In a pressure gauge for ships, a link hangs from a lug on the sensing tube's tip. This pivot joins the two for good.

- The lug is 1.5 mm thick with a 2 mm hole.
- The link lies against one face of it. It is 1 mm thick, has a 4 mm reamed hole and must swing freely.
- On the link's side, a wall stands 4 mm from the hole's centre.
- The tip travels only 3.4 mm over the whole scale, and the gauge may err by 2% of span. A hairspring keeps the linkage loaded to one side.
- The link pulls with up to 7 N.
- The joint is never opened, and compressor vibration must not loosen it.
- Temperatures run from -40 to 60 °C.
- Make 10,000 a year.

A shouldered rivet gives a bearing of fixed size and cannot unscrew. It is turned from C260, a brass ductile enough to be headed without cracking.

The 2 mm shank passes through the lug and is set to a 3 mm head behind it. The shoulder bears on the lug's other face, so riveting clamps the lug and never pinches the link.

The shoulder is 3.96 mm across in the link's 4 mm hole. That 0.04 mm of play would be 1.2% of the 3.4 mm travel, but the hairspring holds the link to one side of it. The shoulder is 1.2 mm long, which leaves the 1 mm link 0.2 mm of end play.

A 5.5 mm head laps the link's hole by 0.75 mm all round and stays 1.25 mm from the neighbouring wall. The load is small: 7 N on 3.1 mm² of shank is about 2 MPa.

CAD program (build123d, mm):

```python
"""Tip rivet."""

from build123d import *

UP = (Align.CENTER, Align.CENTER, Align.MIN)
PLAY = 0.04
END_PLAY = 0.2
SECTOR_T = 1.5
LINK_T = 1
LINK_HOLE = 4
SHOULDER_L = LINK_T + END_PLAY
PIVOT_HEAD_D = 5.5
RIVET_D, RIVET_HEAD_H, RIVET_SET_D, RIVET_SET_H = 2, 0.8, 3, 0.7


def steps(z, *sizes):
    """Stacks cylinders (diameter, length) and cones (diameter, length, upper diameter) on the axis, upward from z."""
    for d, length, *upper in sizes:
        with Locations((0, 0, z)):
            if upper:
                Cone(d / 2, upper[0] / 2, length, align=UP)
            else:
                Cylinder(d / 2, length, align=UP)
        z += length


with BuildPart() as rivet:
    steps(-SECTOR_T - RIVET_SET_H, (RIVET_SET_D, RIVET_SET_H), (RIVET_D, SECTOR_T),
          (LINK_HOLE - PLAY, SHOULDER_L), (PIVOT_HEAD_D, RIVET_HEAD_H))

result = rivet.part
```
